As one arm of a satellite's dipole for 401 and 162 MHz, this piece is wound round formers of 6 mm radius for launch, then springs out and must stand straight by itself, in orbit and on a bench. Counting outwards from the dipole's centre, its root is clamped by M2 screws at 19 and 24 mm on a convex seat of 10 mm radius that ends at 26.5 mm; the seat is 6.9 mm high, and a half wave at 401 MHz is 374 mm over both arms. A 0.5 mm line pulls its free end with 2 N while it is wound. We need 24 a year.

One strip can be hinge, spring and antenna if its section is curved: it buckles to be wound and locks when straight. The curve is 10 mm in radius, to lie on the seat, and the strip is 6 mm wide.

Thickness decides whether it recovers. At 0.06 mm, winding alone gives 206,000 x 0.03 / 6.03 = 1,020 MPa, below the roughly 1,600 MPa yield of spring steel at 52 HRC. At 0.1 mm it would be 1,700 MPa, and the tape would stay bent. The strip is therefore cut, rolled and drilled soft, then hardened in a curved fixture.

It runs from 15 to 193 mm, close to the 187 mm quarter wave. The 2.2 mm screw holes leave 1.9 mm on each side. A 1 mm eye, 2.5 mm from the tip, takes the line, and the tip's corners are rounded to 1 mm. Edges and eye are polished so that they don't cut the line. Amber lacquer covers all but the root, which stays bare for contact.

The part in FreeCAD (millimetres):

```python
"""Antenna tape."""

import math
import FreeCAD as App
import Part
from FreeCAD import Vector

M2_CLEAR = 2.2
TAPE_W, TAPE_T, TAPE_R, TAPE_ROOT, TAPE_TIP = 6, 0.06, 10, 15, 193
TAPE_EYE = 1
TAPE_EYE_IN = 2.5
TAPE_TIP_R = 1
TAPE_SCREWS = (19, 24)
TAPE_ARC = math.degrees(TAPE_W / (TAPE_R + TAPE_T / 2))


def curved_strip(x0, x1, radius, thickness, holes):
    """A strip along x, hollow towards +y like the tape, whose inner crown is at y = 0; holes are (x, diameter)."""
    half = math.radians(TAPE_ARC / 2)
    inner, outer = (
        [Vector(x0, TAPE_R - r * math.cos(a), r * math.sin(a)) for a in (half, 0, -half)]
        for r in (radius, radius + thickness)
    )
    profile = Part.Wire([
        Part.Arc(*inner).toShape(),
        Part.makeLine(inner[2], outer[2]),
        Part.Arc(*reversed(outer)).toShape(),
        Part.makeLine(outer[0], inner[0]),
    ])
    strip = Part.Face(profile).extrude(Vector(x1 - x0, 0, 0))
    for x, d in holes:
        strip = strip.cut(Part.makeCylinder(d / 2, 2 * TAPE_R, Vector(x, -TAPE_R, 0), Vector(0, 1, 0)))
    return strip


tape = curved_strip(TAPE_ROOT, TAPE_TIP, TAPE_R, TAPE_T, [*[(x, M2_CLEAR) for x in TAPE_SCREWS], (TAPE_TIP - TAPE_EYE_IN, TAPE_EYE)])
tip_corners = [e for e in tape.Edges if e.CenterOfMass.x > TAPE_TIP - 0.001 and e.Length < 2 * TAPE_T]
tape = tape.makeFillet(TAPE_TIP_R, tip_corners)

result = tape
Part.show(result)
```
